Four upright corners carry the shelves of a robot's open-sided cabinet, and one design should serve all four: 480 a year. The datum is the corner's inner vertical edge, at the top of the cabinet's floor. One inner face takes shelves, the other an end wall, all with M5 screws 26 mm from the edge. Shelf screws are at heights 38, 83, 406, 440, 746 and 771 mm; wall screws at 38, 406 and 746 mm. Neighbouring corners have the two faces swapped. The outer faces lie flush with panels 52 mm out from the datum. An M8 x 20 screw comes up through the 5 mm floor, 22 mm from both inner faces; another holds a cap 20 mm high, whose top is at 803 mm. In a hard stop the foot sees 20 N m.

All the M5 screws enter two faces, so these should be thick and the others thin. An extrusion gives that at no extra work, and 480 posts use some 376 m of one section a year. I take 6063-T6 with 5 mm on the two screwed faces, which gives an M5 six turns of thread, and 2.5 mm elsewhere.

A round port on a diagonal web runs the full length, with the core size for M8. Both ends are simply tapped 24 mm deep. The foot's moment pulls on that screw with 20 / 0.022 = 910 N, little for an M8 with 15 mm in the thread. Treated as a plain 2.5 mm square tube, the post sees about 3 MPa.

Both thick faces get all six levels. Turned about its axis, the same post then fits every corner. The outer corner has a 30 mm radius, kind to passers-by. The length is 803 - 20 = 783 mm. The two thin flanks stay plain: nothing in the cabinet would use a hole there, and it would have 480 posts a year drilled from a third side.

The model, in FreeCAD:

```python
"""Post."""

import math
import FreeCAD as App
import Part
from FreeCAD import Vector

UP = Vector(0, 0, 1)
DOWN = Vector(0, 0, -1)
FRONT = Vector(-1, 0, 0)
LEFT = Vector(0, -1, 0)
CORE = {3: 2.5, 4: 3.3, 5: 4.2, 6: 5, 8: 6.8, 10: 8.5, 12: 10.2}
CAB_R = 30
CAB_Z = 432
POST, POST_CAP = 52, 20  # the bevelled top of a post is a cap of its own
POST_WALL = 2.5
POST_FACE = 5
POST_PORT = 22
POST_HOLE = 26
POST_THREAD = 24
LOWER_Z = 540
MIDDLE_Z = 893
ROOF_Z = 1235
POST_LEVELS = {LOWER_Z: (470, 515), MIDDLE_Z: (838, 872), ROOF_Z: (1178, 1203)}  # screws into the posts
POST_L = ROOF_Z - POST_CAP - CAB_Z


def outline(points):
    """A face through the corners (x, y) or (x, y, radius)."""
    spots, rounds = [Vector(p[0], p[1], 0) for p in points], []
    for k, point in enumerate(points):
        corner, radius = spots[k], point[2] if len(point) > 2 else 0
        back = (spots[k - 1] - corner).normalize()
        ahead = (spots[(k + 1) % len(spots)] - corner).normalize()
        leg, crown = 0, Vector()
        if radius:
            half = back.getAngle(ahead) / 2
            leg = radius / math.tan(half)
            crown = (back + ahead).normalize() * (radius / math.sin(half) - radius)
        rounds.append((corner + back * leg, corner + crown, corner + ahead * leg))
    edges = []
    for (start, middle, end), following in zip(rounds, rounds[1:] + rounds[:1]):
        if (end - start).Length > 1e-6:
            edges.append(Part.Arc(start, middle, end).toShape())
        if (following[0] - end).Length > 1e-6:
            edges.append(Part.makeLine(end, following[0]))
    return Part.Face(Part.Wire(edges))


def drill(shape, places, diameter, depth):
    """Holes from places (point, outward normal) into the shape."""
    return shape.cut([Part.makeCylinder(diameter / 2, depth, point, normal * -1) for point, normal in places])


POST_OUTLINE = [(0, 0, 1), (POST, 0, 1), (POST, POST, CAB_R), (0, POST, 1)]
POST_HOLES = [
    place
    for levels in POST_LEVELS.values()
    for z in levels
    for place in ((Vector(0, POST_HOLE, z - CAB_Z), FRONT), (Vector(POST_HOLE, 0, z - CAB_Z), LEFT))
]


def post_extrusion():
    """The extrusion: a tube with two thick faces for screws, and a port for M8 on a web."""
    length = Vector(0, 0, POST_L)
    port = Vector(POST_PORT, POST_PORT, 0)
    far = POST - POST_WALL
    cavity = outline([(POST_FACE, POST_FACE), (far, POST_FACE, 1), (far, far, CAB_R - POST_WALL), (POST_FACE, far, 1)]).extrude(length)

    web = Part.makeBox(POST_PORT * 1.2, 4, POST_L, Vector(-POST_PORT * 0.6, -2, 0))
    web.rotate(Vector(0, 0, 0), UP, 45)
    web.translate(Vector(POST_PORT / 2 + 1, POST_PORT / 2 + 1, 0))

    boss = Part.makeCylinder(7.5, POST_L, port)
    boss.rotate(port, UP, 225)  # the seam lies inside the web

    cavity = cavity.cut(web).cut(boss)
    core = Part.makeCylinder(CORE[8] / 2, POST_L, port)
    return outline(POST_OUTLINE).extrude(length).cut(cavity).cut(core)


post = post_extrusion()
post = drill(post, [(Vector(POST_PORT, POST_PORT, 0), DOWN), (Vector(POST_PORT, POST_PORT, POST_L), UP)], 8, POST_THREAD)
post = drill(post, POST_HOLES, 5, POST_FACE)

result = post
Part.show(result)
```
